Your part is the fixed bearing of a crank that swings about 18 degrees all shift. It stands on a sliding strip; heights are from the strip's top face.

A stud comes up through the strip, 5.02 mm across for the first 3.7 mm and thinner above. It carries a nut that clamps everything down. Keepers lie on both sides of the strip, 25.4 mm apart and 3.2 mm high. The spacer travels between them and the crank sweeps over them. The crank is 4.6 mm thick. Its bronze bush has a 7.90 mm bore, is 6.35 mm long with 0.45 mm chamfers, and is flush with the crank's underside. A washer above has a recess 2 mm deep, whose floor rests on your part; its rim should leave the crank 0.08 mm of end float. Sideways force is 820 N, reversing. 150 needed yearly.

Flange and journal are one piece, so the shoulder the crank lies on is square to the journal it turns on. The material is O1, turned, hardened and ground, since the bush runs on it all shift.

The flange is 4.5 mm high, which carries the crank 1.3 mm above the keepers. At 19.05 mm across it passes between them with 3.2 mm on each side. The width also steadies the pivot: 820 N at the bush's middle, 7.7 mm up, lifts against the rim with about 680 N, which the nut's clamping has to cover.

The journal is ground to 7.87 mm for 0.03 mm of play. Its length is the sum of crank, float and recess: 4.6 + 0.08 + 2 = 6.68 mm. So the nut clamps the washer on the journal and never on the crank.

The root has a 0.3 mm radius, which the bush's chamfer clears. The 5 mm bore is a press fit on the stud's seat.

The model, in FreeCAD:

```python
"""Pivot spacer. The spacer carries the crank's journal; it is pressed on the stud, and the nut clamps it to the slide."""

import FreeCAD as App
import Part
from FreeCAD import Vector

INCH = 25.4
PLAY = 0.03  # running clearance of the ground guides and journals
MOUTH = 0.3  # chamfer at holes, shaft ends and edges
HUB_D, CRANK_T = 3 / 4 * INCH, 4.6  # ground from 3/16 inch plate
BUSH_ID = 5 / 16 * INCH
BUSH_CLOSE = 0.035  # its bore closes so much as it is pressed in
JOURNAL_D = BUSH_ID - BUSH_CLOSE - PLAY
SPACER_H = 4.5
END_FLOAT = 0.08
RECESS_DEPTH = 2
JOURNAL_L, JOURNAL_ROOT_R = CRANK_T + END_FLOAT + RECESS_DEPTH, 0.3  # the bush's chamfer clears the root, so the crank lies on the shoulder
STUD_HOLE = 5


def chamfered_hole(d, depth, mouth=MOUTH):
    """Cutter for a hole that goes up from the origin, with its mouth at z = 0."""
    bore = Part.makeCylinder(d / 2, depth)
    return bore.fuse(Part.makeCone(d / 2 + mouth, d / 2, mouth))


def rims(shape):
    return [e for e in shape.Edges if isinstance(e.Curve, Part.Circle)]


hub = Part.makeCylinder(HUB_D / 2, SPACER_H)
journal = Part.makeCylinder(JOURNAL_D / 2, SPACER_H + JOURNAL_L)
spacer = hub.fuse(journal).removeSplitter().Solids[0]

outer = [e for e in rims(spacer)
         if e.Curve.Radius > HUB_D / 2 - 0.01 or e.Curve.Center.z > SPACER_H + 0.1]
spacer = spacer.makeChamfer(MOUTH, outer)

shoulder = [e for e in rims(spacer) if abs(e.Curve.Center.z - SPACER_H) < 0.1]
root = min(shoulder, key=lambda e: e.Curve.Radius)
spacer = spacer.makeFillet(JOURNAL_ROOT_R, [root])

spacer = spacer.cut(chamfered_hole(STUD_HOLE, SPACER_H + JOURNAL_L)).removeSplitter()

result = spacer
Part.show(result)
```
